This bowl holds the petrol under a small carburetor. Depths run from its rim. Above the rim an O-ring of 2.5 mm cord, 57.5 mm in mean diameter, presses down inside a cast lip of 31.6 mm radius. On the bowl's axis a cast tower 12 mm across ends 36.5 mm down; the floor must rest on it, held from below by an M8 bolt with a 14 mm sealing washer. The float and its pin sweep a radius of 25.5 mm to a depth of 24 mm. A threaded drain boss, 9.5 mm across, with a slot 2.4 mm wide through its foot that lets the petrol in from the low side, is joined inside over a 6.2 mm hole that must be reached from the side, and at most 2 mL may stay behind. Petrol with ethanol, outdoor damp, 200,000 a year.

At this number a drawn steel cup is cheap and needs no machining. The sheet is DC01, 0.76 mm thick, zinc plated against damp after the drain boss is welded in.

The wall's outer radius is 26.8 mm, which leaves 0.6 mm round the float's pin. The flat rim reaches 30.6 mm, under the ring and clear of the lip. The depth is 37.3 mm, so the floor meets the tower and the rim touches only rubber.

Below 27.9 mm the cup narrows to a sump. The drain sits on a 33° slope, where a spanner reaches it, and the hole's lower edge is some 3.4 mm above the floor. Over a full-width floor that would trap about 7 mL; the narrow sump should keep it near 1 mL, to be tested.

The blank is about twice the cup's diameter, so it is drawn in steps with generous radii. Both holes are pierced afterwards.

The part in FreeCAD (millimetres):

```python
"""Bowl, drawn upside down: z is the depth below the rim's upper face."""

import FreeCAD as App
import Part
from FreeCAD import Vector
from math import cos, radians, tan


BOWL_R, RIM_R, BOWL_T, BOWL_SHOULDER, BOWL_DEPTH, SUMP_R, SUMP_ANGLE = 26.8, 30.6, 0.76, 27.9, 37.3, 16, 36
RAMP_FROM, RAMP_ANGLE, DRAIN_OFFSET, DRAIN_HOLE = 11, 33, 9.5, 6.2
BOLT_HOLE = 8.4
RAMP = App.Placement(Vector(0, -RAMP_FROM, BOWL_DEPTH), App.Rotation(Vector(1, 0, 0), RAMP_ANGLE))
Z = Vector(0, 0, 1)


def edges_at(shape, z):
    """Level edges at height z, without the large outer circle."""
    return [e for e in shape.Edges if abs(e.CenterOfMass.z - z) < 1e-4 and e.Length < 200]


def make_bowl_form(inset):
    """What the bowl's skin encloses, inset from its outside: cup, sump and the ramp for the drain."""
    shoulder, lean = BOWL_SHOULDER - inset, radians(SUMP_ANGLE)
    sump_r = SUMP_R + inset * tan(lean) - inset / cos(lean)
    sump_h = BOWL_DEPTH - BOWL_SHOULDER
    top, top_r = shoulder + sump_h, sump_r - sump_h * tan(lean)

    sump_end = Part.makeCone(sump_r, top_r, sump_h, Vector(0, 0, shoulder), Z, 180)
    other_end = sump_end.rotated(Vector(0, -12, 0), Z, 180)
    section = Part.makePolygon([
        Vector(-sump_r, 0, shoulder),
        Vector(sump_r, 0, shoulder),
        Vector(top_r, 0, top),
        Vector(-top_r, 0, top),
        Vector(-sump_r, 0, shoulder),
    ])
    sump_middle = Part.Face(section).extrude(Vector(0, -24, 0))

    p = Part.makeCylinder(45, shoulder + 5, Vector(0, 0, -5))
    p = p.multiFuse([sump_end, sump_middle, other_end]).removeSplitter()
    p = p.makeFillet(2.5 + inset, edges_at(p, shoulder))
    p = p.makeFillet(2.5 - inset, edges_at(p, top))

    above_ramp = Part.makeBox(200, 200, 100, Vector(-100, -100, -inset))
    above_ramp.Placement = RAMP
    p = p.cut(above_ramp)
    to_ramp = RAMP.inverse()
    ramp_edges = [
        e for e in p.Edges
        if abs(to_ramp.multVec(e.CenterOfMass).z + inset) < 1e-3 and e.CenterOfMass.z > shoulder - 0.01
    ]
    p = p.makeFillet(3 - inset, ramp_edges)

    cup = Part.makeCylinder(BOWL_R - inset, 100, Vector(0, 0, -50)).rotated(Vector(0, 0, 0), Z, 90)
    p = p.common(cup)
    wall = max(p.Faces, key=lambda f: f.Area)
    p = p.makeFillet(4 - inset, [e for e in wall.Edges if e.BoundBox.ZMin > 10])

    rim = Part.makeCylinder(45, 6 + BOWL_T - inset, Vector(0, 0, -6)).rotated(Vector(0, 0, 0), Z, 90)
    p = p.fuse(rim)
    return p.makeFillet(1.1 + inset, edges_at(p, BOWL_T - inset))


outside, inside = make_bowl_form(0), make_bowl_form(BOWL_T)
bolt_hole = Part.makeCylinder(BOLT_HOLE / 2, 50)
drain_hole = Part.makeCylinder(DRAIN_HOLE / 2, 4, Vector(0, -DRAIN_OFFSET, -2))
drain_hole.Placement = RAMP

result = (
    outside.cut(inside)
    .common(Part.makeCylinder(RIM_R, 50, Vector(0, 0, -1)))
    .cut(bolt_hole)
    .cut(drain_hole)
)
Part.show(result)
```
